Please design the front rail of a highboard's deck. It guides the heads of three sliding doors below and carries the bar flap's hinges above. Datum: cabinet centre x = 0, front y = 0, deck top z = 0.

The rail runs between case sides at x = ±678. The deck panel behind it is 22 mm thick and starts at y = 48, with a central groove 6 mm wide and 6.5 deep.

Door tongues are 7.5 mm thick, with front faces at y = 8 and y = 31. Their tops run at z = -16 and must be able to rise 6 mm.

Three hinges sit at x = -250, 0 and 250, pins at y = -3. Each leaf is 50 long, 33 wide and 2.5 thick, with 3 x 16 screws 26 mm behind the pin and 17 either side of centre.

A 16 x 3 mm lock bolt rises to z = -18 at x = 442.5, y = 22.8. The locked door may lift 2 mm, no more.

Loads: 100 N outward on a door head; 150 N along y and 41 N upward at each hinge. Yearly need: 200.

Two grooves from below and three hinges from above compete for 22 mm of wood. Solid teak suits this, since plywood would show plies in the tracks and split at a thin lip.

The tracks are 9 mm wide, giving the tongues 1.5 mm of play, and 12 deep, which allows the 6 mm lift. The front lip is 7.25 mm thick. With 100 N over 50 mm it sees 100 x 12 / (50 x 7.25² / 6) = 2.7 MPa.

Above the tracks 10 mm remains, and 7.5 under the hinge recesses. The 17 mm deep screw pilots, at y = 23, fall in the middle of the 14 mm of wood between the tracks. The upward load pries the leaf about its rear edge and puts 41 x 33 / 7 / 2 = 97 N on each screw.

The bolt's slot is 20 x 5 mm and 6 deep. The bolt enters 4, which leaves the permitted 2 mm of lift.

The strip is moulded with a tongue 6 mm long and 5.9 thick, cut to 1,356 mm, then routed for tracks and recesses.

The model, in FreeCAD:

```python
"""Upper track rail. Here z = 0 is at half its thickness, so the deck's top, the brief's datum, is at z = 11."""

import FreeCAD as App
import Part
from FreeCAD import Vector

WIDTH = 1400
PANEL = 22
THIN_PANEL = 18
INSIDE_X = WIDTH / 2 - PANEL
TRACK_RAIL_W = 48
EDGE_TONGUE = 6
FIT = 0.1
PLAY = 0.2
PILOT = 2.1
PILOT_DEPTH = 17
HINGE_L = 50
LEAF_R = 3
LEAF_MARGIN = 7
HINGE_SCREWS = 34
FLAP_LEAF_T = 2.5
FLAP_PIN_Y = -3
DECK_LEAF_W, FLAP_HINGE_X = 33, (-250, 0, 250)  # the wide leaf is screwed between the tracks
SLIDER_W, TRACK_Y = 455, (8, 31)
TONGUE = 7.5
TRACK_W = 9
UPPER_TRACK = 12
SLIDERS = {"Left": (-443, TRACK_Y[1], (-162, 162)), "Middle": (-27, TRACK_Y[0], (-169,)),
           "Right": (INSIDE_X - SLIDER_W / 2, TRACK_Y[0], (169,))}  # middle, front face, pulls
TILL_X = -8
TILL_BOLT_W = 16
TILL_BOLT_T = 3
TILL_BOLT_Y = 3.2
TILL_STRIKE = 6


def pair(pitch):
    return -pitch / 2, pitch / 2


def block(length, width, height, x, y, z, radius=0):
    """Box centred on x and y, standing on z, with its upright edges rounded."""
    box = Part.makeBox(length, width, height, Vector(x - length / 2, y - width / 2, z))
    if not radius:
        return box
    upright = [e for e in box.Edges if abs(e.Vertexes[0].Z - e.Vertexes[-1].Z) > height / 2]
    return box.makeFillet(radius, upright)


tongue_t = EDGE_TONGUE - FIT
rail = Part.makeBox(2 * INSIDE_X, TRACK_RAIL_W, PANEL, Vector(-INSIDE_X, 0, -PANEL / 2)).fuse(
    Part.makeBox(2 * INSIDE_X, TRACK_RAIL_W + EDGE_TONGUE, tongue_t, Vector(-INSIDE_X, 0, -tongue_t / 2))
).removeSplitter()

tracks = [block(WIDTH, TRACK_W, UPPER_TRACK, 0, y + TONGUE / 2, -PANEL / 2) for y in TRACK_Y]

strike = block(TILL_BOLT_W + 4, TILL_BOLT_T + 2, TILL_STRIKE,
               SLIDERS["Right"][0] + TILL_X, TRACK_Y[0] + THIN_PANEL - TILL_BOLT_Y, -PANEL / 2, 2)

hinge_seats = [
    block(HINGE_L + 2 * PLAY, 2 * (DECK_LEAF_W + PLAY), FLAP_LEAF_T,
          x, FLAP_PIN_Y, PANEL / 2 - FLAP_LEAF_T, LEAF_R)
    for x in FLAP_HINGE_X
]

leaf_screws = [
    Part.makeCylinder(PILOT / 2, PILOT_DEPTH,
                      Vector(x + dx, FLAP_PIN_Y + DECK_LEAF_W - LEAF_MARGIN, PANEL / 2), Vector(0, 0, -1))
    for x in FLAP_HINGE_X for dx in pair(HINGE_SCREWS)
]

result = rail
for tool in tracks + [strike] + hinge_seats + leaf_screws:
    result = result.cut(tool)
result = result.removeSplitter()
Part.show(result)
```
